- Purpose: cast an agarose gel 200 mm wide, 100 mm long and 5 mm thick, carry it into a buffer tank, and show it on a UV table.
- Datum: centre of the tank's platform, z up.
- Tank side walls: 211 mm apart at z 0, 212 mm at the rim, z 30. The lid's underside is at z 39, its skirts 222 mm apart.
- Fingers must grip the tray above the rim; with combs and gel it weighs about 4 N.
- Rubber dams push over the last 5 mm of both open ends and seal inside and outside.
- At least four combs stand across it. Each has a bar 208 mm long and 5 mm thick, with ends 11 mm high whose tops belong at z 38. A comb with its screws is 16.5 mm thick.
- Combs must return to the same height and lift straight out.
- Gel is poured at 60 °C; washing is in water with mild detergent.
- 2,000 a year.

UV viewing settles the material: a grade of acrylic that passes UV, injection moulded.

The tray is 110 mm long, so the dams leave 100 mm for the gel. Floor and walls are 4 mm thick. With 1° of draft the inside is 199.8 mm wide at the floor and 200 mm at the gel's top. Outside it measures 209 mm at the top and leaves about 1.6 mm a side in the tank.

The walls reach z 38, 8 mm above the rim and 1 mm under the lid. Lips 3 mm thick widen them to 216 mm for the fingers. They stop at the outermost slots, about 18 mm short of the ends and clear of the dams.

Five pairs of slots stand 20 mm apart, which leaves 3.5 mm between neighbouring combs. Each slot is 11 mm deep and 5.3 mm wide at its floor, 0.3 mm more than the bar. The floor is the comb's stop. The slots open upwards, along the mould's pull, and their mouths are chamfered.

The part in OpenSCAD (millimetres):

```openscad
// Tray.

$fn = 96;

DRAFT = 1;
TANK_W = 220;
GEL_W = 200;
GEL_L = 100;
TRAY_H = 38;
TRAY_T = 4;
TRAY_W = GEL_W + 2 * TRAY_T + 1;  // at the top of its drafted walls
SLOT_PITCH = 20;
SLOT_COUNT = 5;
SLOT_PLAY = 0.3;
SLOT_H = 11;
LIP_W = 216;  // the walls stand 8 above the tank's rim, and their lips reach out over it for the fingers
LIP_T = 3;
DAM_GROOVE = 5;
TRAY_L = GEL_L + 2 * DAM_GROOVE;
BACK_T = 5;
MOUTH_CHAMFER = 0.8;
eps = 1;

function lean(height, angle = DRAFT) = height * tan(angle);

// A body that hangs from a rectangle at height z and narrows by the draft.
module sunk(size, z, depth) {
    translate([0, 0, z])
        mirror([0, 0, 1])
            linear_extrude(depth, scale = [for (s = size) 1 - 2 * lean(depth) / s])
                square(size, center = true);
}

// A drafted bar along x, width wide at the tray's top, with its bottom edges rounded.
// It runs on above the tray's top.
module rounded_bar(width, bottom, r) {
    over = 5;
    low = width / 2 - lean(TRAY_H - bottom);
    high = width / 2 + lean(over);
    rotate([90, 0, 90])
        linear_extrude(2 * TRAY_L, center = true)
            offset(r) offset(delta = -r)
                polygon([
                    [-low, bottom], [low, bottom],
                    [high, TRAY_H + over], [-high, TRAY_H + over]
                ]);
}

module tray_outside() {
    intersection() {
        rounded_bar(TRAY_W, 0, 1.5);
        // drafted ends
        sunk([TRAY_L, 2 * TRAY_W], TRAY_H, TRAY_H + eps);
    }
    // lips
    sunk([(SLOT_COUNT - 1) * SLOT_PITCH, LIP_W], TRAY_H, LIP_T);
}

// A drafted slot across the tray, with a chamfered mouth.
module slot() {
    c = MOUTH_CHAMFER;
    low = (BACK_T + SLOT_PLAY) / 2;
    high = low + lean(SLOT_H);
    side = [
        [low, TRAY_H - SLOT_H],
        [high - c * sin(DRAFT), TRAY_H - c * cos(DRAFT)],
        [high + c, TRAY_H],
        [high + c, TRAY_H + eps]
    ];
    rotate([90, 0, 0])
        linear_extrude(TANK_W, center = true)
            polygon(concat(side, [for (i = [3:-1:0]) [-side[i][0], side[i][1]]]));
}

difference() {
    tray_outside();
    // bed
    rounded_bar(TRAY_W - 2 * TRAY_T, TRAY_T, 0.8);
    // slots
    for (i = [0:SLOT_COUNT - 1])
        translate([(i - (SLOT_COUNT - 1) / 2) * SLOT_PITCH, 0, 0])
            slot();
}
```
